The nose of a robotic mower's floating body needs a bumper that meets obstacles first. Datum: ground under the rear axle; X forward, Y left, Z up, mm.

- Body: bosses with lower faces at Z 158.2, for 4.2 screws, at (425, ±196) and (424, ±124). Its lower edge, above the bumper, lies at Z 160.5 and rises behind X 450 to 163 at X 410.
- Steel stay: takes the push at X 503.5, Y ±61, Z 93, with a 4.2 screw from behind at each point.
- Side skirts: flush with it; their front edge lies on a seam from X 403, Z 161 through 413, 144 and 394, 72 to 389, 60.
- Sensor panel in the middle: stands 0.6 to 1 mm inside an opening 180 wide at Z 107, 218 at Z 146 and 224 at Z 160.
- Rubber strip across the front: 5 mm studs at Y/Z ±45/80, ±145/84, ±145/118, ±200/100 and ±245/100.

Its lower edge stays at least 60 above the ground. A collision pushes with 235 N. Sun, frost and stones. 4,000 a year.

A collision of 235 N should go to the stay and not bend the panel. Two bosses behind the front face end at X 503.5 and meet the stay there. They are 8.5 mm across and cored 3.3 mm for the screws. A hit outside them leans on the skirts too: at Y 200 the panel gives until the 0.4 mm gap at the skirt closes, and the skirt's edge, at about Y 272, then takes up to 235 × (200 − 61) / (272 − 61) = 155 N. Further out the share grows, up to the whole 235 N at the seam, and the skirts must bear that.

The panel is a 3 mm moulding in ASA, which keeps its colour and toughness in the sun. It draws forward, so bosses, tabs and stud holes all lie along X and need no slides.

Four tabs, 2.8 mm thick at the screw, reach back under the body. Their slots open to the rear, so the bumper slides onto its place from the front. The stud holes are 4.8 mm, a little tight on the rubber.

At the skirts I hold the edge back for an even seam. The middle is cut out for the sensor panel. The lower edge lies just above 60 mm at the corners and at 62.5 between them.

The model, in FreeCAD:

```python
"""Front bumper."""

import math
import FreeCAD as App
import Part
from FreeCAD import Vector

WALL = 3
SEAM = 0.8  # the bumper keeps half of it from the skirts, which end on the seam line
PIN_DRAFT = 0.6
SMOOTH = 500  # a line of a net that is no crease
FAR = 700  # beyond the mower, for cutters
BELT_NET = [
    [(95, 281, 58), (95, 286, 72), (95, 276, 153), (100, 256, 178), (100, 248, 179)],
    [(140, 285, 58), (140, 290, 72), (145, 280, 154), (140, 244, 182), (139, 236, 183)],
    [(180, 287, 58), (182, 292, 72), (205, 285, 151), (198, 214, 186), (198, 206, 187)],
    [(215, 289, 58), (220, 294, 72), (255, 289, 147), (236, 246, 176), (240, 238, 177)],
    [(225, 288.6, 58), (230, 293, 72), (270, 279, 151), (268, 259, 171), (269, 251, 172)],
    [(325, 291, 58), (326, 295, 72), (338, 281, 149), (335, 265, 168), (335, 257, 169)],
    [(395, 278, 58), (398, 282, 72), (416, 263, 144), (408, 248, 161), (404, 241, 162)],
    [(474, 233, 58), (479, 236, 72), (463, 219, 144), (447, 205, 159), (441, 199, 160)],
    [(510, 154, 58), (516, 156, 72), (495, 149, 144), (480, 139, 159), (472, 136, 160)],
    [(520, 50, 58), (526, 50, 72), (508, 50, 144), (494, 50, 159), (486, 50, 160)],
]
BELT_ROWS = [0, SMOOTH, 10, 3, 4, SMOOTH, SMOOTH, SMOOTH, SMOOTH, SMOOTH]
BELT_COLUMNS = [0, 5, 4, 2, 0]
NOSE_HALF = 113
HEM_Z, HEM_STEP = 60, [(185, 62.5, 0), (195, 54, 0)]  # between its corners the front bumper ends a little higher
BUMPER_SEAM = [(403, 200, 0), (403, 161, 0), (413, 144, 0), (394, 72, 0), (389, HEM_Z, 0)]
INSERT_FRONT = [(90, 107, 14), (109, 146, 0), (NOSE_HALF + 1, 170, 0)]


def shares(rows, reach):
    """For each step between two rows, the shares of it that the blends at its two ends take."""
    out = []
    for k in range(len(rows) - 1):
        length = sum((b - a).Length for a, b in zip(rows[k], rows[k + 1])) / len(rows[k])
        a, b = (min(r / length, 1) for r in (reach[k], reach[k + 1]))
        if min(a, b) > 0.5:
            a, b = 0.5, 0.5
        elif a > b:
            a = min(a, 1 - b)
        else:
            b = min(b, 1 - a)
        out.append((a / (a + b), b / (a + b)) if a + b > 0.75 else (a, b))
    return out


def blended(rows, parts):
    """Control rows of the quadratic spans that round the corners between rows."""
    def between(k, t):
        return [p + (q - p) * t for p, q in zip(rows[k], rows[k + 1])]

    out = []
    for k, (a, b) in enumerate(parts):
        out.append(rows[k])
        if a:
            out.append(between(k, a))
        if a + b < 0.999:
            out += [between(k, (a + 1 - b) / 2), between(k, 1 - b)]
    return out


def sunk(net, depth):
    """The net moved inward by depth, with mitred corners."""
    out = [list(row) for row in net]
    for i, row in enumerate(net):
        for j, p in enumerate(row):
            normals = [(net[i + u][j] - p).cross(row[j + v] - p).normalize() * (u * v)
                       for u in (1, -1) for v in (1, -1) if 0 <= i + u < len(net) and 0 <= j + v < len(row)]
            way = sum(normals, Vector()).normalize()
            out[i][j] = p - way * (depth * len(normals) / sum(way.dot(n) for n in normals))
    return out


def across(grid):
    return [list(line) for line in zip(*grid)]


def poles(net, rows, columns, depth):
    """Control points of the surface that lies depth under the net's."""
    net = [[Vector(*p) for p in row] for row in net]
    along, over = shares(net, rows), shares(across(net), columns)
    net = sunk(net, depth) if depth else net
    return across(blended(across(blended(net, along)), over))


def bezier_face(rows):
    surface = Part.BezierSurface()
    surface.increase(len(rows) - 1, len(rows[0]) - 1)
    for i, row in enumerate(rows, 1):
        for j, p in enumerate(row, 1):
            surface.setPole(i, j, p)
    return surface.toShape()


def patches(grid):
    return [bezier_face([row[j:j + 3] for row in grid[i:i + 3]])
            for i in range(0, len(grid) - 1, 2) for j in range(0, len(grid[0]) - 1, 2)]


def sewn(faces):
    solid = Part.makeSolid(Part.Shell(faces))
    if solid.Volume < 0:
        solid.reverse()
    return solid


def sheet(net, rows, columns, top=0, bottom=WALL):
    """The solid between two depths under an open net."""
    a, b = poles(net, rows, columns, top), poles(net, rows, columns, bottom)
    rims = [(a[0], b[0]), (a[-1], b[-1])]
    rims += [([r[j] for r in a], [r[j] for r in b]) for j in (0, -1)]
    edge = [bezier_face([p[k:k + 3], q[k:k + 3]]) for p, q in rims for k in range(0, len(p) - 1, 2)]
    return sewn(patches(a) + patches(b) + edge)


def belt_form(top=0, bottom=WALL):
    net = BELT_NET + [[(x, -y, z) for x, y, z in row] for row in BELT_NET[::-1]]
    return sheet(net[::-1], BELT_ROWS + BELT_ROWS[::-1], BELT_COLUMNS, top, bottom)


def outline(points, grow=0):
    """A closed outline through (u, v) or (u, v, corner radius), moved outward by grow."""
    corners = [Vector(p[0], p[1], 0) for p in points]
    turn = math.copysign(1, sum(a.cross(b).z for a, b in zip(corners, corners[1:] + corners[:1])))
    marks = []
    for k, corner in enumerate(corners):
        come = (corner - corners[k - 1]).normalize()
        go = (corners[(k + 1) % len(corners)] - corner).normalize()
        bend = math.atan2(come.cross(go).z, come.dot(go))
        out = Vector(come.y + go.y, -come.x - go.x, 0).normalize() * turn
        p = corner + out * (grow / math.cos(bend / 2))
        radius = points[k][2] if len(points[k]) > 2 and abs(bend) > 0.01 else 0
        if radius:
            radius = max(radius + grow * turn * math.copysign(1, bend), 0.3)
            back = radius * math.tan(abs(bend) / 2)
            middle = p + (go - come).normalize() * (radius / math.cos(bend / 2) - radius)
            marks.append((p - come * back, middle, p + go * back))
        else:
            marks.append((p,))
    edges = []
    for mark, nxt in zip(marks, marks[1:] + marks[:1]):
        if len(mark) == 3:
            edges.append(Part.Arc(*mark).toShape())
        if (mark[-1] - nxt[0]).Length > 1e-4:
            edges.append(Part.makeLine(mark[-1], nxt[0]))
    return Part.Wire(edges)


def prism(points, grow=0):
    """A plan outline, extruded along Z."""
    face = Part.Face(outline(points, grow))
    face.translate(Vector(0, 0, -FAR))
    return face.extrude(Vector(0, 0, 2 * FAR))


def side_prism(points, grow=0):
    """An (x, z) outline, extruded along Y."""
    return prism(points, grow).rotated(Vector(), Vector(1, 0, 0), 90)


def front_prism(points, grow=0):
    """A (y, z) outline, extruded along X."""
    return prism(points, grow).rotated(Vector(), Vector(1, 1, 1), 120)


def pair(points):
    """Each (x, y, ...) on the left and on the right."""
    return [(p[0], s * p[1], *p[2:]) for p in points for s in (1, -1)]


def front_outline(points):
    """A (y, z, radius) half outline made whole."""
    return [(-y, z, r) for y, z, r in points[::-1]] + points


def rooted(feature, panel, start, into=1.2):
    """A boss or stud that runs from start along X, ended inside the panel's wall."""
    inside = Part.makeLine(start, start + Vector(60, 0, 0)).common(panel)
    point = min((v.Point for v in inside.Vertexes), key=lambda hit: (hit - start).Length)
    vertex = Part.Vertex(point)
    face = min(panel.Faces, key=lambda f: f.distToShape(vertex)[0])
    normal = face.normalAt(*face.Surface.parameter(point))
    if normal.x > 0:
        normal = normal * -1  # toward start
    return feature.common(Part.makeCylinder(40, 60, point - normal * into, normal))


BOSS, PILOT, CLEAR = 8.5, 3.3, 4.6  # for 4.2 screws in plastic
TAB_THICK, TAB_WIDE = 2.8, 16
BUMPER_TABS = [(425, 196, 158.2), (424, 124, 158.2)]
STAY_X = 503.5
STAY_FOOT_SCREW = (61, 93)
STUD_D = 5
STRIP_STUDS = [(45, 80), (145, 84), (145, 118), (200, 100), (245, 100)]  # y, z


def fore_pin(d, y, z, x0, x1):
    return Part.makeCylinder(d / 2, x1 - x0, Vector(x0, y, z), Vector(1, 0, 0))


def tab(x, y, z, length):
    """A slotted tab whose screw stands at x, y; it runs outward along X."""
    half, slot, end, draft = TAB_WIDE / 2, CLEAR / 2, -6, math.tan(math.radians(PIN_DRAFT))
    mouth, root = slot + 0.1 - end * draft, half + 1
    plan = [(length, -root), (length, root), (end, half, 2), (end, mouth), (slot, slot, 2), (slot, -slot, 2), (end, -mouth), (end, -half, 2)]
    taper = [(u, z - TAB_THICK / 2 + s * (TAB_THICK / 2 + u * draft)) for s in (1, -1) for u in (end - 1, length + 1)[::s]]
    return prism(plan).common(side_prism(taper)).translated(Vector(x, y, 0))


def belt_tab(x, y, z, outside):
    """A tab that goes on from the belt's lip."""
    screw = Part.Vertex(x, y, z)
    return min(tab(x, y, z, 75).cut(outside).Solids, key=lambda s: s.distToShape(screw)[0])


def bumper_side(grow):
    return side_prism([p[:2] for p in BUMPER_SEAM] + [(FAR, HEM_Z), (FAR, 200)], grow)


def fore_boss(body, panel, x, y, z):
    """Adds a cored boss that stands back from a front panel as far as x."""
    start, way = Vector(x, y, z), Vector(1, 0, 0)
    draft = math.tan(math.radians(PIN_DRAFT))
    boss = Part.makeCone(BOSS / 2, BOSS / 2 + 30 * draft, 30, start, way)
    pilot = Part.makeCone(PILOT / 2, PILOT / 2 - 31 * draft, 31, start - way, way)
    return body.fuse(rooted(boss, panel, start)).cut(rooted(pilot, panel, start, -0.3))


belt = belt_form()
outside = belt_form(-7, 1.1)
bumper = belt.multiFuse([belt_tab(*spot, outside) for spot in pair(BUMPER_TABS)])
bumper = bumper.common(bumper_side(-SEAM / 2))
bumper = bumper.cut(front_prism(front_outline(INSERT_FRONT)))
bumper = bumper.cut(front_prism(front_outline(HEM_STEP)))
for y, z in STRIP_STUDS:
    for s in (1, -1):
        bumper = bumper.cut(fore_pin(STUD_D - 0.2, s * y, z, 400, 560))
for s in (1, -1):
    bumper = fore_boss(bumper, belt, STAY_X, s * STAY_FOOT_SCREW[0], STAY_FOOT_SCREW[1])

result = bumper.removeSplitter()
Part.show(result)
```
